The rotor of our six-pole servo motor has a core of stacked sheets, 85 mm long. This job is the single sheet.

It is pressed onto a knurled shaft seat of nominal 20 mm. Outside, arc magnets 3 mm thick are glued on, six round the core. Their inner radius is 16.75 mm, glue gap included, and neighbouring magnets leave a parallel gap of 2.1 mm. They must find their places without a gauge. The sheets must also stay aligned while they are stacked and pressed.

Each pole sends about 1.1 mWb through the core, half to either side. Peak torque is 12 N m. We build 500 motors a year.

The magnets' inner radius less 0.05 mm of glue gives an outside diameter of 33.4. With the 20 mm bore that leaves a ring 6.7 mm wide. Half a pole's flux over 6.7 × 85 mm is about 1 T, so the core is far from saturation.

Six ribs, 2 mm wide and 0.8 high, stand in the gaps between magnets and place them, with 0.05 mm for glue at each side.

Six 3 mm holes on a 13.2 mm radius take stacking pins. They lie under the middle of each pole, where the least flux passes round the core.

The sheet is M400-50A, 0.5 mm thick, which makes 170 a motor and 85,000 a year. A compound die punches holes and outline in one stroke, which keeps bore and rim concentric, and the quantity pays for it.

The model, in CadQuery:

```python
"""Rotor lamination."""

import cadquery as cq

SHEET = 0.5
POLES = 6
HUB_D, HUB_BORE = 33.4, 20
RIB_W, RIB_H = 2, 0.8
HUB_HOLE_R, HUB_HOLE_D = 13.2, 3

# ribs that place the magnets
ribs = (
    cq.Workplane("XY")
    .polarArray(HUB_D / 2, 0, 360, POLES)
    .rect(2 * RIB_H, RIB_W)
    .extrude(SHEET)
    .edges("|Z")
    .fillet(SHEET / 2)
)

lamination = (
    cq.Workplane("XY")
    .circle(HUB_D / 2)
    .circle(HUB_BORE / 2)
    .polarArray(HUB_HOLE_R, 180 / POLES, 360, POLES)
    .circle(HUB_HOLE_D / 2)  # for the stacking pins, under the middle of each pole
    .extrude(SHEET)
    .union(ribs)
)

result = lamination
```
